- On a robot's turning column, this part strikes a fixed stop at each end of the base axis's travel.
- Datum: the turning axis, and the flat underside of a lug on the column.
- The lug ends at radius 211. Its underside has a radial slot 28.15 wide and 6 deep, from radius 151 outward, with inner corners of radius 6. Two M12 threads lie in its floor, at radii 171 and 195.
- Below the lug the column has a radius of 148.
- The stop's rubber face covers radii 190 to about 230, starting 3 mm below the lug.
- Load, either way: the drive's peak of 2,450 N m, about 11.8 kN at radius 208. In a runaway the stop yields at up to 52 kN, and this part must outlast it.
- Dust and splashes. 400 a year.

A blow from either side calls for a plain, solid block. I mill it from C45 flat bar, 69 × 28 × 26 mm, and paint what hangs below the lug and the outer 15 mm that stands out beyond it, with the screw holes plugged. Inside the slot, up to radius 211, the top face and the upper 6 mm of the sides stay bare: a coat of 0.06 to 0.08 mm on each side would use up the play in the slot, and paint under a clamped face lets the screws go slack.

The slot takes the blow, not the screws. The block fills it with 0.15 mm of play, and the side wall bears over about 51 × 6 mm: 11,800 / 306 = 39 MPa on average, and more toward the outer end, where the blow lands. The two M12 screws keep the block seated and resist tipping. Their heads are sunk 12 mm, so nothing stands below it.

The block runs from radius 157 to 226. Starting at 157 clears the slot's rounded corners and the column; ending at 226 covers most of the stop's face. It hangs 20 mm below the lug and overlaps the stop by 17 mm in height.

In a runaway, the section at the slot's mouth has 69 × 28 less two 13.5 mm holes, 1,646 mm². At 52 kN the shear is 32 MPa, which C45 bears easily. The slot's wall then takes 170 MPa on average, so it must be inspected after a crash.

CAD program (CadQuery, mm):

```python
"""J1 dog, the block that meets the base axis's stop. It is drawn upside down: z = 0 is the face on the slot's floor,
6 mm above the lug's underside, and z runs downward on the robot. The turning axis is at x = y = 0, and the block lies toward -x."""

import cadquery as cq

CLEARANCE = {3: 3.4, 4: 4.5, 5: 5.5, 6: 6.6, 8: 9, 10: 11, 12: 13.5, 16: 18}
COUNTERBORE = {3: 6.5, 4: 8, 5: 9.5, 6: 11, 8: 14, 10: 18, 12: 20, 16: 30}

DOG_REACH, DOG_FROM, DOG_WIDE, DOG_THICK, DOG_SPOTS = 226, 157, 28, 26, [(-171, 0), (-195, 0)]

STOP_SUNK = 12

result = (
    cq.Workplane("XY")
    .center(-(DOG_REACH + DOG_FROM) / 2, 0)
    .rect(DOG_REACH - DOG_FROM, DOG_WIDE)
    .extrude(DOG_THICK)
    .edges("|Z")
    .fillet(3)
    .faces(">Z")
    .workplane(origin=(0, 0, DOG_THICK))
    .pushPoints(DOG_SPOTS)
    .cboreHole(CLEARANCE[12], COUNTERBORE[12], STOP_SUNK)
)
```
